The two levers of a spring clamp swing 48.5° against each other on this pin, and must still move freely after it has been fastened. Measured from the outer face of the first ear, it passes an outer ear at 0 to 1.1 mm, an inner ear at 1.4 to 2.5 mm, a loose bush 22 mm long with a 6.3 mm bore, an inner ear at 26.0 to 27.1 mm and the last outer ear at 27.4 to 28.5 mm. The holes are 6.2 mm, except 5.2 mm in the last ear. Each lever pulls on it with up to 140 N. It is never taken apart, lives in damp garages, and 200,000 are used a year.

Rolling over the end of a plain pin would squeeze all four ears together and bind the joint. This rivet has a shoulder instead. The 6 mm shank is 27.4 mm long under the head and stops against the inside of the last ear; only a 5 mm tip goes through. The setting force runs into the shoulder, that ear is held fast, and the inner ears keep their play.

It is cold headed from C10C steel, soft enough to roll, and zinc plated. The tip has a 3.6 mm bore and rolls out to 7 mm, well over its 5.2 mm hole. The head is 10 mm across and 2 mm high.

Strength is ample: half of the 140 N on the hollow tip, 9.5 mm², is about 7 MPa in shear.

The model, in CadQuery:

```python
"""Pivot rivet, its tip rolled over. Its shoulder takes the setting force, so the last outer ear is fast and the inner ears stay free.

The first ear's outer face, under the head, is z = 0; the shank runs down from there, toward -z.
"""

import cadquery as cq

SHEET = 1.1
OUTER_WIDTH = 28.5
RIVET_D = 6
HEAD_RIM, BORE_DEPTH = 1.2, 1
PIVOT_HEAD, PIVOT_TIP = (10, 2), (5, 3.6, 7)


def shank(head_d, tip_d, grip):
    """A rivet's outline from under its head to the far face of what it holds; a thinner tip gives it a shoulder."""
    shoulder = [(RIVET_D / 2, SHEET - grip), (tip_d / 2, SHEET - grip)] if tip_d < RIVET_D else []
    return [(head_d / 2, 0), (RIVET_D / 2, 0), *shoulder, (tip_d / 2, -grip)]


grip = OUTER_WIDTH
(head_d, head_h), (tip_d, bore, roll_d) = PIVOT_HEAD, PIVOT_TIP
roll, floor = (roll_d - bore) / 4, BORE_DEPTH - grip
crown = head_h - HEAD_RIM
crown_r = ((head_d / 2) ** 2 + crown**2) / (2 * crown)

result = (
    cq.Workplane("XZ")
    .moveTo(0, head_h)
    .radiusArc((head_d / 2, HEAD_RIM), crown_r)
    .polyline(shank(head_d, tip_d, grip), includeCurrent=True)
    .lineTo(roll_d / 2, -grip)
    .threePointArc((bore / 2 + roll, -grip - roll), (bore / 2, -grip))
    .lineTo(bore / 2, floor)
    .lineTo(0, floor + bore / 4)
    .close()
    .revolve(360, (0, 0, 0), (0, 1, 0))
)
```
